Fingers and dust must stay off the pulley and belt on a laser engraver's moving carriage; this cover does that, and it is what the user sees most. 4,000 a year.

Datum: where rail and arm cross, x along the rail, y rearward, z = 0 at 2.5 mm below the carriage plate's top. The plate is 4 mm thick, x ±41.5, y -37.5 to 64. It offers 3.4 mm holes at (±30, 45) and 5.1 mm holes at (±27, -10). A 20 mm square arm lies on it along x = 0, from y = 21 forward, its top at z = 22.5. The pulley at (0, 43) is 16 mm across and reaches z = 23.6. Its motor hangs under the plate, and the motor's plug reaches out to x = 31 between y = 36 and 50, 28 mm below the plate.

At the rear end of its travel, the head on the arm brings a 24 mm wheel to y = -27.5. Its axis is at z = 32.5, and wheel, plate and bolt fill x = -17.5 to 10.5. The laser module's rear face comes to y = -45. The bench must get the cover off with a screwdriver.

A closed, visible shape at 4,000 a year justifies a mould, and ABS takes the knocks of a lent machine. The wall is 2 mm throughout, with 1 mm rounds in the inside corners.

Flat facets lean inward under a shallow crown, 32 mm high, so the outside releases from the tool without extra draft. The front skirt stops at y = -44, which leaves the module 1 mm. A notch 40 mm wide and back to y = -27 lets the head's wheel in. Its walls lean 3°, which leaves the wheel about 2 mm at the crown. Those walls stand on the plate and arch over the arm with 0.4 mm above it.

Two bosses take 2.9 mm tapping screws from below, so no screw shows. At the front, two pairs of crossed 0.8 mm ribs stand on the plate and end in pegs in the 5.1 mm holes. They locate the cover, and only two screws need undoing. The motor's plug lies right under the screw at x = 30, so the bench first pulls it out by hand; a screwdriver with a blade up to 5 mm thick then passes the bare socket.

Thick plastic behind the 2 mm wall would show as sink marks outside. The ribs' draft brings them from 0.8 mm to 1.3 mm at the crown; from 1.2 mm they would reach 1.7 mm. The pins for the screw holes run on to 2 mm under the outer face, with their ends cut to its slope; if they stopped 15.5 mm above the plate, each boss would be a lump some 5 mm thick above its hole. About 3.3 mm remains where the bosses' sides run into the wall. A fine grain on the outside masks what is left.

The part in FreeCAD (millimetres):

```python
"""Cover."""

import math
import FreeCAD as App
import Part
from FreeCAD import Vector

SHUT_DRAFT, INSIDE_R = 3, 1  # mouldings: the lean of an opening's edge, and the round inside a shell's corners
RAIL_W = 40
RAIL_H = 20
RAIL_TOP = 93
RAIL_Z = RAIL_TOP - RAIL_H / 2
WHEEL_OFF = 10
BEARING_W = 5
SHIM_T = 1
WHEEL_STACK = BEARING_W + SHIM_T / 2
SPACER_L = 6
PLATE_OFF = WHEEL_STACK + SPACER_L
X_WHEEL_Y = RAIL_W / 2 + WHEEL_OFF
CARRIAGE_T = 4
CARRIAGE_LOBE = 7.5
CARRIAGE_Z = RAIL_Z + PLATE_OFF
COVER_Z, COVER_H, COVER_WALL, CROWN_R, CROWN_Y = 96, 32, 2, 450, 5
SKIRT = [(-30, 69), (30, 69), (38, 61), (54, 15), (53, 1), (44, -44), (-44, -44)]
CROWN = [(26, 52, 28.5), (26, 52, 28.5), (26, 52, 28.5), (41, 9, 30), (41, 9, 30), (32, -36, 29)]
NOTCH_W, NOTCH_Y = 40, -27
COVER_SCREWS, COVER_PEGS = [(-30, 45), (30, 45)], [(-27, -10), (27, -10)]
PEG_D, PEG_T, COVER_BOSS_D = 5, 0.8, 6  # thicker ribs would show as sink marks on the crown
ARM_W = 20
ARM_UNDER = CARRIAGE_Z + CARRIAGE_T


def span(x0, x1, y0, y1, z):
    return Part.makePolygon([Vector(x0, y0, z), Vector(x1, y0, z), Vector(x1, y1, z), Vector(x0, y1, z), Vector(x0, y0, z)])


def tapered(x0, x1, y0, y1, z, height, taper):
    """A block on a rectangle at z; its sides lean inwards by the taper."""
    lean = abs(height) * math.tan(math.radians(taper))
    end = span(x0 + lean, x1 - lean, y0 + lean, y1 - lean, z + height)
    return Part.makeLoft([span(x0, x1, y0, y1, z), end], True, True)


def crossed_ribs(length, z, height, taper):
    """Two crossed ribs at each peg."""
    ribs = []
    for x, y in COVER_PEGS:
        for w, d in ((length, PEG_T), (PEG_T, length)):
            ribs.append(tapered(x - w / 2, x + w / 2, y - d / 2, y + d / 2, z, height, taper))
    return ribs


def cover_body(inset=0):
    """Flat facets under a shallow crown, with a notch for the head's wheels."""
    body = Part.makeSphere(CROWN_R - inset)
    body.rotate(Vector(0, 0, 0), Vector(1, 0, 0), 90)
    body.translate(Vector(0, CROWN_Y, COVER_H - CROWN_R))
    body = body.common(Part.makeBox(160, 160, 2 * COVER_H, Vector(-80, -80, 0)))
    for a, b, top in zip(SKIRT, SKIRT[1:], CROWN):
        start = Vector(a[0], a[1], 0)
        normal = (Vector(*top) - start).cross(Vector(b[0], b[1], 0) - start)
        normal.normalize()
        for side in (1, -1) if a[0] != -b[0] else (1,):
            way = Vector(side * normal.x, normal.y, normal.z)
            outside = Part.makeBox(600, 600, 600, Vector(-300, -300, 0))
            outside.Placement = App.Placement(
                Vector(side * a[0], a[1], 0) - way * inset, App.Rotation(Vector(0, 0, 1), way)
            )
            body = body.cut(outside)
    notch = tapered(
        -NOTCH_W / 2 - inset, NOTCH_W / 2 + inset, 2 * NOTCH_Y, NOTCH_Y + inset, 0, COVER_H + 1, -SHUT_DRAFT
    )
    return body.cut(notch).removeSplitter().Solids[0]


def shell_room(body):
    """The room inside a shell that is open below, with its corners rounded."""
    return body.makeFillet(INSIDE_R, [e for e in body.Edges if e.CenterOfMass.z > 0.01])


seat = ARM_UNDER - COVER_Z
inner = cover_body(COVER_WALL)

boss_r = COVER_BOSS_D / 2
boss_top_r = boss_r + COVER_H * math.tan(math.radians(0.6))
bosses = [Part.makeCone(boss_r, boss_top_r, COVER_H, Vector(x, y, seat)) for x, y in COVER_SCREWS]
# crossed ribs stand on the plate and end in pegs
bosses += crossed_ribs(8, seat, COVER_H, -0.5)
bosses = bosses[0].multiFuse(bosses[1:]).removeSplitter()
bosses = bosses.common(cover_body(COVER_WALL / 2))

# for the screw holes; their ends follow the outer face, one wall under it
pins = [Part.makeCone(1.25, 1.05, 24, Vector(x, y, 0)).common(inner) for x, y in COVER_SCREWS]

cover = cover_body().cut(shell_room(inner))
# The notch's walls stand on the carriage plate and arch over the arm
cover = cover.cut(
    tapered(-NOTCH_W / 2 - 4, NOTCH_W / 2 + 4, -X_WHEEL_Y - CARRIAGE_LOBE - 0.5, 0, 0, seat, SHUT_DRAFT)
)
arch_top = seat + ARM_W + 0.4
arch_y = NOTCH_Y - 6
arch = Part.Face(Part.makePolygon([
    Vector(ARM_W / 2 + 1, arch_y, 0),
    Vector(ARM_W / 2 + 0.4, arch_y, arch_top),
    Vector(-ARM_W / 2 - 0.4, arch_y, arch_top),
    Vector(-ARM_W / 2 - 1, arch_y, 0),
    Vector(ARM_W / 2 + 1, arch_y, 0),
])).extrude(Vector(0, 12, 0))
arch = arch.makeFillet(
    1, [e for e in arch.Edges if e.CenterOfMass.z > arch_top - 0.01 and abs(e.CenterOfMass.x) > 1]
)
cover = cover.cut(arch)
cover = cover.fuse(bosses).removeSplitter()
cover = cover.multiFuse(crossed_ribs(PEG_D - 0.2, seat, -seat, 1)).removeSplitter()
for pin in pins:
    cover = cover.cut(pin)

result = cover.removeSplitter()
Part.show(result)
```
